At each end of a palletizer's overhead track, two rubber-like buffers catch the carriage if it overruns, and each buffer needs a seat on the vertical face of a steel end beam that is 150 mm high with a 6 mm wall and corners rounded to 12 mm outside. The buffer is 80 mm in diameter and 80 mm long, with an M12 stud 14 mm long; its axis lies level, 130 mm above the beam's lower edge, and its root may stand at most 20 mm off the beam. Carriage and sack together weigh 190 kg and arrive at 1.5 m/s, shared by two buffers, and 160 seats are needed a year.

Each buffer takes half of 0.5 x 190 x 1.5² = 214 J, so about 107 J, and passes it on as a push over its whole root. The seat should therefore be as broad as the buffer: a square of 80 x 80 mm. With the axis 130 mm up, its top edge stands 20 mm above the beam. The beam's flat face ends 12 mm below its top, where the corner begins, so the lower 48 mm of the seat bears on it, up to 8 mm above the buffer's axis.

The beam's 6 mm wall is too thin for a 14 mm stud, so the thread goes into the seat. At 15 mm thick it takes the whole stud and leaves 1 mm before the beam, so the buffer screws down to its root without a hole in the tube. It also stays inside the 20 mm limit.

That makes it a piece of mild steel flat bar, sawn to length, drilled through and tapped M12. It is welded to the beam and painted with it; a worn buffer then unscrews by hand.

The part in CadQuery (millimetres):

```python
"""Carriage stop."""

import cadquery as cq

X_BUFFER = 80
X_BUFFER_PAD = 15


def make_carriage_stop():
    """Drawn lying down: z = 0 is the face on the beam, and z runs along the buffer's axis, 130 mm above the beam's lower edge."""
    return (
        cq.Workplane("XY")
        .rect(X_BUFFER, X_BUFFER)
        .circle(12 / 2)
        .extrude(X_BUFFER_PAD)
    )


result = make_carriage_stop()
```
